All the liquid in a drone's 100 L spray tank leaves through this fitting near the lowest point, on its way to two pumps. Distances run outward from the tank's surface.

- Tank: HDPE, 3.2 mm wall, with a 25 mm hole in a flat 45 mm wide that faces back and down.
- Pipe: a round spigot, 28 mm across, enters the fitting by 11 mm. Its O-ring, 24 x 2.5 mm, sits 6 mm inside the fitting's end, and the pipe must seal at any angle.
- A union nut, M36 x 2, reaches 10 mm over the fitting. It draws a ring of 32.6 mm outside diameter against the fitting's end.
- Flow: 30 L/min, with little pressure.
- Pesticides and fertiliser.
- 20,000 a year.

The fitting must never leak from the tank side, so it is HDPE like the tank and is welded on. Its 42 mm flange, 3 mm thick, just fits the 45 mm flat and gives the weld a broad ring round the hole.

The neck stands 20 mm high in all. Its outer 13 mm carry the M36 x 2 thread, more than the nut's 10 mm, so the nut never runs out of thread before it is tight. The piece is injection-moulded with a slight taper and the thread is cut afterwards, which saves a mould that unscrews. The first 1.4 mm is a plain, narrower nose that leads the nut on.

Inside, the bore is about 28.5 mm at the seal and opens by 0.7 mm in radius at the mouth, so the O-ring slides in without being cut. The flat end is the face that the ring is drawn against. Near the flange the bore steps down to the tank's 25 mm hole.

CAD program (FreeCAD, mm):

```python
"""Tank outlet."""

import FreeCAD as App
import Part
from FreeCAD import Vector

OUTLET_L = 20
PIPE_THREAD = 36
PIPE_THREAD_L = 13
UNION_BORE = 28.6
TAPER = 0.065  # draft each way from its size, over a thread that is cut on a moulding
PIPE_NOSE = [(PIPE_THREAD / 2 - less, z) for less, z in ((TAPER, 2.6), (1.25, 1.4), (1.3, 0))]  # a plain lead before the thread


def spun(profile):
    """A solid of revolution about the Z axis, from (radius, height) points."""
    points = [Vector(radius, 0, z) for radius, z in profile]
    face = Part.Face(Part.makePolygon(points + points[:1]))
    return face.revolve(Vector(0, 0, 0), Vector(0, 0, 1), 360)


r = PIPE_THREAD / 2
result = spun([(12.5, 0), (21, 0), (20.9, 3), (r + 0.15, 3), (r + TAPER, OUTLET_L - PIPE_THREAD_L),
               *[(u, OUTLET_L - z) for u, z in PIPE_NOSE], (UNION_BORE / 2 + 0.7, OUTLET_L),
               (UNION_BORE / 2, OUTLET_L - 2), (14.1, 3), (12.6, 3)])
Part.show(result)
```
